Behind the tailplane's ribs, ahead of each elevator, the shell is open. This part closes it and holds the elevator's two hinge plates. Left and right make 60 a year.

Datum: a point on the hinge line 75 mm from the aircraft's middle; u runs outboard along that line, which leans 4.3 degrees forward. The part may start at the middle plane and must end within 604 mm of it.

The elevator's nose turns on a 10 mm radius. At 13 mm ahead of the hinge the shell's inner faces lie 9.2 mm above and below the hinge. The ribs can be cut to suit your front face.

The hinge plates, 4 mm thick, stand at u = 2 and 503 and bring tabs 8 mm high. The servo pushes with up to 246 N, of which the inner hinge plate passes on 166 N, fore and aft.

The web works as the rear wall of a closed box and as a short beam between the skins at each hinge plate. Take 166 N in the middle of an 18 mm height, spread over 30 mm of length: a 4 mm sheet bends with about 9 MPa. Plywood carries that and is light over a length of 605 mm.

Its rear face stands 13 mm ahead of the hinge, which leaves 3 mm to the elevator's nose. The height is 18 mm, with a thin glue line to each skin. The 4 mm edge is the bonding face.

A laser cuts the outline and two slots of 4.2 × 8.2 mm. The slots set the hinge plates' spacing without a jig, with 0.1 mm of clearance on each side for adhesive; the bond round a tab sees about 1.7 MPa. The ends are cut so that the leaning web stays clear of the middle plane and of the tip.

The part in CadQuery (millimetres):

```python
"""Tailplane web, laid flat: x is the brief's u, y points up and z forward.

The origin is in the middle of the sheet's thickness, 15 mm ahead of the brief's datum.
"""

import math
import cadquery as cq

bond = 0.15  # glue line
web_t = 4
tail_half = 604
tail_chords = (284, 192)
tail_sweep = 47
tail_wall, tail_flank = 1.5, 0.055
hinge_rib_t = 4
elevator_span = (75, 580)
elevator_nose = 10

elevator_run = elevator_span[1] - elevator_span[0]
tail_slope = (tail_chords[0] - tail_chords[1] - tail_sweep) / tail_half
tail_hinges = (hinge_rib_t / 2, elevator_run - hinge_rib_t / 2)

span = (0.1, tail_half - 0.3)
back = -elevator_nose - 3
stretch = math.hypot(1, tail_slope)  # length along the hinge line per mm of span


def along(x, y):
    """Where the rib plane at x meets a line parallel to the hinge, y behind it."""
    return (x - elevator_span[0]) * stretch - y * tail_slope


# The web runs parallel to the hinge, so the skins leave it the same height all along
ceiling = elevator_nose - tail_flank * back * stretch - (tail_wall + bond) * math.hypot(1, tail_flank)
start, end = along(span[0], back - web_t), along(span[1], back)

result = (
    cq.Workplane("XY")
    .workplane(offset=-web_t / 2)
    .moveTo((start + end) / 2, 0)
    .rect(end - start, 2 * ceiling)
    .pushPoints([(u, 0) for u in tail_hinges])
    .rect(hinge_rib_t + 0.2, 8.2)
    .extrude(web_t)
)
```
